On a small tracked robot, a level side rail and a front arm that rises at 29° lie in one plane, and this piece joins them from outside. The datum is the road wheel's axis, near the rail's front end. There a bearing's 8.9 mm square shank, up to 9.1 mm over its crush ribs, 6 mm long and square to the rail, must pass through the piece and well into the 3.5 mm rail; M4 screws stand 9 mm directly above and below. The arm's two M4 screws lie on the 29° line, 26 and 44 mm from the datum, and must be free to slide 2 mm each way along it for track tension. At motor stall in reverse the arm is pushed back with 25 N, acting 18 mm outside the rail's outer face. Builders set the joint with hand tools. Two are used per robot, 6,000 a year.

I lay the plate along the arm and turn only the square and its two screw holes back by 29°. The rail's own pattern then sets the slope, and the builder has no angle to measure.

A thickness of 3 mm lets the 6 mm shank reach 3 mm into the rail, so one bearing locates both pieces. The arm's screws run in slots 4.2 mm wide with 4 mm between end centres. The plate is 2 mm longer at that end to keep a wall beyond the last slot.

The force acts 16.5 mm from the plate's middle: 25 × 16.5 = 413 N mm. The row of three holes between rail and arm leaves 20.6 mm³, so the stress is 20 MPa, half of what ABS yields at. The plate is moulded, with draft both ways, and turns over to suit the other side.

The model, in CadQuery:

```python
"""Splice plate. x runs up along the arm, and z = 0 is the middle of the thickness. The road wheel's axis lies at x = -18, y = 0."""

import cadquery as cq

GRID = 9
HOLE = 4.2
HOLE_CHAMFER = 0.3
SQUARE = 9
STRIP_W = 3 * GRID
STRIP_R = 3
STRIP_SHORT = 0.4  # a strip is this much shorter than its holes' pitches
EDGE_R = 0.5
DRAFT = 1
SPLICE_HOLES = 7
SPLICE_T = 3
TAKE_UP = 2  # the arm slides so far each way in the splice plate's slots, for 3.9 of track each way
ARM_SET = -1  # how far off the grid the arm and the middle of its slots lie: there a new track just runs free at its tightest
SPLICE_COLUMNS = (3, 5)
NOSE_ANGLE = 29


def strip_blank(holes, thickness, longer=0):
    """A strip along x, drafted both ways from its middle plane. longer: at its +x end."""
    outline = cq.Sketch().rect(holes * GRID - STRIP_SHORT + longer, STRIP_W).vertices().fillet(STRIP_R)
    return (
        cq.Workplane("XY")
        .placeSketch(outline)
        .extrude(thickness / 2, taper=DRAFT)
        .faces(">Z")
        .edges()
        .fillet(EDGE_R)
        .translate((longer / 2, 0, 0))
        .mirror("XY", union=True)
    )


def grid_holes(holes, without=()):
    """Hole centres of a strip, less the (column, row) pairs named."""
    return [((column - (holes - 1) / 2) * GRID, row * GRID) for column in range(holes) for row in (-1, 0, 1) if (column, row) not in without]


def mouths(part):
    """The edges of all round holes."""
    return part.edges("%CIRCLE").filter(lambda edge: edge.IsClosed())


SPLICE_AXLE = (SPLICE_HOLES - 3) / 2 * GRID

nose_places = [(column, row) for column in range(3) for row in (-1, 0, 1)]
slot_places = [(column + 1, 0) for column in SPLICE_COLUMNS]
holes = (
    cq.Workplane("XY")
    .pushPoints(grid_holes(SPLICE_HOLES, without=nose_places + slot_places))
    .circle(HOLE / 2)
    .extrude(SPLICE_T, both=True)
)

# the turned pattern sets the arm's slope
nose = cq.Workplane("XY", origin=(-SPLICE_AXLE, 0, 0)).transformed(rotate=(0, 0, -NOSE_ANGLE))
nose_holes = nose.pushPoints([(0, -GRID), (0, GRID)]).circle(HOLE / 2).extrude(SPLICE_T, both=True)
square = nose.rect(SQUARE, SQUARE).extrude(SPLICE_T, both=True)

slots = (
    cq.Workplane("XY")
    .pushPoints([(column * GRID + ARM_SET - SPLICE_AXLE, 0) for column in SPLICE_COLUMNS])
    .slot2D(2 * TAKE_UP + HOLE, HOLE)
    .extrude(SPLICE_T, both=True)
)

plate = strip_blank(SPLICE_HOLES, SPLICE_T, TAKE_UP).cut(holes).cut(nose_holes)
plate = mouths(plate).chamfer(HOLE_CHAMFER)
plate = plate.cut(square).cut(slots)

result = plate
```
